Beneath the camera shelf of a drone's gimbal hangs a second, tiny camera that shows the pilot the way ahead. Design its holder.

- Shelf: flat underside, with two M2 threads 9 mm apart across the aircraft. Take their midpoint as datum. The shelf ends 8.5 mm ahead of it.
- Camera: 14 mm wide, 14 mm high and 12 mm deep, 5 g. It has an M2 thread in the middle of each side. Those threads sit 18 mm ahead of the datum and 10.5 mm below the shelf.
- The lens, 12 mm across, needs an open view forward, and the camera's cable leaves at the back.
- A sensor board is 10 mm to one side of the datum.
- Weight counts, since it all hangs on a balanced axis. A hard landing loads the camera with only 0.3 N.
- Ten a year.

With 0.3 N to carry, the lightest shape that reaches the camera will do. That is a flat roof screwed under the shelf, with a cheek down each side of the camera. PA12 is light, and powder printing makes roof and cheeks as one piece without a mould.

The cheeks are 1.85 mm thick and 14.3 mm apart, and the camera's two side screws hold it. A gap of 14 mm would leave the camera no play, and a powder print can come out 0.3 mm tight. The screws draw the cheeks against the camera. With cheeks of 2 mm the part would be 0.3 mm wider. The total width of 18 mm leaves 1 mm to the sensor board. Each cheek is 12 mm wide, as deep as the camera, and rounded about its screw. Front and back stay open for lens and cable.

The roof is 2 mm thick and 31 mm long, and reaches forward past the shelf. It covers the camera, with 1.5 mm between them. A landing pulls the camera down and the roof away from the shelf, so the roof bends at its screws. There 0.3 N, 18 mm ahead, makes 5.4 N mm, which is only 0.6 MPa with 13.2 mm of width left beside the screw holes, and PA12 bears over 40 MPa. A roof of 3 mm would add 0.5 g to the part's 1.7 g, and weight counts. The roof's screws are M2 x 4, which puts 2 mm of them into the shelf. All screw holes are 2.4 mm, to allow for printing.

The part in CadQuery (millimetres):

```python
"""Pilot bracket. A roof under the shelf with a cheek on each side of the pilot's camera; z = 0 is the shelf's underside, -y is ahead, and the origin is 2 mm behind the midpoint of the shelf's threads."""

import cadquery as cq

M2_PRINTED = 2.4
CAMERA_X = -18
PILOT_X = CAMERA_X - 16
PILOT_AT = (-20, -10.5)
PILOT = (14, 12, 14)
PILOT_PLAY = 0.3  # between the cheeks, for a print that comes out tight
PILOT_CHEEK = 1.85
PILOT_ROOF = (-28, 3)
PILOT_ROOF_T = 2  # for M2 x 4 screws
PILOT_SCREWS = 9
PILOT_HOLES = [(PILOT_X + s * PILOT_SCREWS / 2, -2) for s in (1, -1)]

(y, z), width = PILOT_AT, PILOT[0] + PILOT_PLAY + 2 * PILOT_CHEEK
r = PILOT[1] / 2

roof = (
    cq.Workplane("XY")
    .moveTo(0, sum(PILOT_ROOF) / 2)
    .rect(width, PILOT_ROOF[1] - PILOT_ROOF[0])
    .extrude(-PILOT_ROOF_T)
    .edges("|Z")
    .fillet(1)
)
cheeks = (
    cq.Workplane("YZ", origin=(0, y, z))
    .moveTo(-r, 0)
    .threePointArc((0, -r), (r, 0))
    .lineTo(r, -z)
    .lineTo(-r, -z)
    .close()
    .moveTo(0, 0)
    .circle(M2_PRINTED / 2)
    .extrude(width / 2, both=True)
)
camera = (
    cq.Workplane("XY", origin=(0, y, -PILOT_ROOF_T))
    .rect(PILOT[0] + PILOT_PLAY, 2 * PILOT[1])
    .extrude(-2 * PILOT[2])
)
bracket = (
    roof.union(cheeks)
    .cut(camera)
    .pushPoints([(x - PILOT_X, v) for x, v in PILOT_HOLES])
    .hole(M2_PRINTED)
)

result = bracket
```
